- Air-tight, soft link between a floating suction duct and a fixed dust bay above it.
- Datum (mm): floor z 0, x left, y rearward.
- Duct: outside x −12 to 38, y 1 to 19, corners 5, top at z 44, with a 0.3 bead along both long sides at the top.
- Bay floor: 1.8 thick, upper face z 56.3; its hole stands 5.3 outside the duct all round. A bin presses a foam gasket down on the joint from above.
- The duct tilts about an axis along x at y −44, z 19.5, from 3° down to 7° up. Its middle rises 6.4 and falls 2.9.
- Must not carry the duct or hold it off the floor.
- 5 kPa of suction, dust, hair.
- 100,000 a year, fitted by hand without tools.

The link has to be soft and cheap to make, so it is moulded in TPE. Slides shape the folds from outside, and the part is blown off its core.

Three sloping webs, 0.53 mm thick, zigzag from close to the duct out to about 5 mm from it. Long, thin webs bend with little force, which leaves the duct's weight on the floor.

Below them a cuff 0.8 mm thick stretches over the duct's bead. At the top a flange lies on the bay's floor and gives the gasket a flat seat. A lip under it stands 0.5 mm wider than the hole and snaps in behind the 1.8 mm floor. Both ends go on by hand.

The weak place is full upward tilt. The duct's rear edge rises 7.5 mm there, and the webs take up 9.55 mm of height. Five webs of 0.77 mm would be solid at 5 × 0.77 = 3.85 mm and give 5.7 mm, so they would stop the duct 1.8 mm too early. Three of 0.65 mm would give 7.6 mm, only 0.1 mm more than the duct needs. So there are three webs 0.53 mm thick, which are solid at 1.6 mm and give 7.9 mm. This leaves 0.4 mm to spare for the moulding's tolerance. A life test at full tilt, with the suction on, still has to clear webs this thin.

The part in build123d (millimetres):

```python
"""Bellows, drawn in place; the chimney is the duct, and the shelf is the bay's floor."""

import math
from functools import cache
from build123d import *

DRAFT = 0.6
CHIMNEY, CHIMNEY_Z, INLET_GASKET = (-12, 1, 38, 19), 44, (7.8, 4.7)  # the gasket's edges stand so far round the chimney
FOLDS, FOLD_REACH, FOLD_T, CUFF_Z = 3, (0.3, 5), 0.5, CHIMNEY_Z - 2.6  # the bellows' webs, how far they stand round the chimney, and their nominal thickness, which comes out as 0.53
BAY_SHELF_Z = 56.3
FLANGE_T = 0.8


def outline(corners, r=0):
    """A polygon; a corner is (x, y), rounded by r, or (x, y, its own radius)."""
    if sum(p[0] * q[1] - q[0] * p[1] for p, q in zip(corners, corners[1:] + corners[:1])) < 0:
        corners = corners[::-1]
    with BuildSketch() as s:
        Polygon(*[c[:2] for c in corners], align=None)
        for c in corners:
            if radius := c[2] if len(c) > 2 else r:
                fillet(s.vertices().sort_by_distance((*c[:2], 0))[0], radius)
    return s.sketch


def rect(x0, y0, x1, y1, r=0, more=0):
    x0, y0, x1, y1 = min(x0, x1) - more, min(y0, y1) - more, max(x0, x1) + more, max(y0, y1) + more
    return outline([(x0, y0), (x1, y0), (x1, y1), (x0, y1)], r)


def drafted(shape, z0, z1, lean=DRAFT, on=Plane.XY):
    """The sketch extruded from z0 to z1 over a plane; it narrows by lean on its way."""
    way, solids = on.z_dir * (1 if z1 > z0 else -1), []
    for face in shape.faces():
        with BuildPart() as p:
            extrude(on.offset(z0).location * face, abs(z1 - z0), dir=way, clean=False)
            if lean:
                draft([f for f in p.faces() if abs(f.normal_at().dot(way)) < 0.5], Plane(on.offset(z0).origin, z_dir=way), lean)
        solids += p.solids()
    return solids


def pad(shape, z0, z1, lean=DRAFT, on=Plane.XY):
    add(drafted(shape, z0, z1, lean, on))


def cut(*features):
    add([solid for feature in features for solid in feature], mode=Mode.SUBTRACT)


def round_chimney(more):
    return rect(*CHIMNEY, 5 + more, more)


def stacked(profile):
    """A solid round the chimney, through levels of (how far it stands out, z)."""
    with BuildPart() as p:
        for (a, z0), (b, z1) in zip(profile, profile[1:]):
            if z1 != z0:
                pad(round_chimney(a), z0, z1, math.degrees(math.atan((a - b) / abs(z1 - z0))))
    return p.part


def fold_levels():
    """The inside of the bellows, from its cuff to the lip under its flange."""
    (near, far), lip = FOLD_REACH, BAY_SHELF_Z - 1.85
    levels = [CHIMNEY_Z + 0.3 + k * (lip - CHIMNEY_Z - 0.9) / FOLDS for k in range(FOLDS + 1)]
    bend = FOLD_T * math.hypot(far - near, levels[1] - levels[0]) / (levels[1] - levels[0])
    return [(0, CUFF_Z), (0, CHIMNEY_Z), *[((far - bend) if k % 2 else near - bend / 2, z) for k, z in enumerate(levels)], (INLET_GASKET[1] - 0.3, lip)], bend


@cache
def bellows_form():
    (inside, bend), far = fold_levels(), FOLD_REACH[1]
    lip, flange = inside[-1][1], INLET_GASKET[0]
    return stacked([(0.8, CUFF_Z), (0.8, CHIMNEY_Z), *[(u + bend, z) for u, z in inside[2:-1]], (far + 0.8, lip), (far + 0.25, lip), (far + 0.25, BAY_SHELF_Z), (flange, BAY_SHELF_Z), (flange, BAY_SHELF_Z + FLANGE_T)])


@cache
def make_bellows():  # its folds give 7.9 to the duct's tilt, which takes 7.5; a lip under the flange snaps into the shelf, and the cuff is stretched over the chimney's bead
    with BuildPart() as bellows:
        add(bellows_form())
        cut([stacked([*fold_levels()[0], (INLET_GASKET[1] - 0.25, BAY_SHELF_Z + FLANGE_T)])])
    return bellows.part


result = make_bellows()
```
